- Carries the free end of a scrubbing roller that users pull off by hand.
- Datum: inner face of the 5 mm end plate; minus is toward the roller.
- Two 6002 bearings (15 x 32 x 9 mm) fill −18 to 0. Their housing has a 27 mm bore from −22 to −18, and the plate a 27 mm hole.
- The roller's end is at −7.5, with a 64 mm recess down to −25.5 that clears the 60 mm housing. Its 20.2 mm socket runs from there to −58.5, with a cross slot 6.2 mm wide and 40 mm long down to −45.5 that must turn the shaft with the roller.
- 1,000 rpm, in water and detergent.
- Worst load: the whole deck on this end, 265 N sideways.
- Quantity: 600 a year.

The roller has to slide off by hand yet turn the shaft, so the inboard end is a plain 20 mm journal, 0.2 mm under the socket. A 2 mm chamfer leads it in. A 5.98 mm cross hole at −38 holds a pressed 6 mm pin, which drops into the roller's slot.

From −18 outward the shaft steps down to 15 mm for the bearings. The shoulder stops them on one side and a circlip on the other, in a groove 14.3 mm across and 1.1 mm wide that starts at the plate's face. The shaft ends at +5, flush with the outside of the plate.

With 265 N acting about 24 mm inboard of the shoulder, the 15 mm section sees 6.4 N m, or 19 MPa. Strength is no issue, so I choose 303, a stainless steel that cuts freely. The whole piece is 63 mm long, turned from bar and cross-drilled.

The part in CadQuery (millimetres):

```python
"""Idler shaft."""

import cadquery as cq

CROSS_PIN = (0, -18, -38)


def roller_shaft(end):
    """z = 0 is the inner face of the end plate; the groove takes a circlip, DIN 471."""
    return [
        (0, -58),
        (10 - 2, -58), (10, -58 + 2),
        (10, -18 - 0.3), (10 - 0.3, -18),
        (7.5, -18), (7.5, 0),
        (7.15, 0), (7.15, 1.1),
        (7.5, 1.1),
        (7.5, end - 0.8), (7.5 - 0.8, end),
        (0, end),
    ]


IDLER_SHAFT = roller_shaft(5)

shaft = cq.Workplane("XZ").polyline(IDLER_SHAFT).close().revolve(360, (0, 0), (0, 1))
pin_hole = cq.Workplane("XZ", origin=CROSS_PIN).circle(5.98 / 2).extrude(-36)

result = shaft.cut(pin_hole)
```
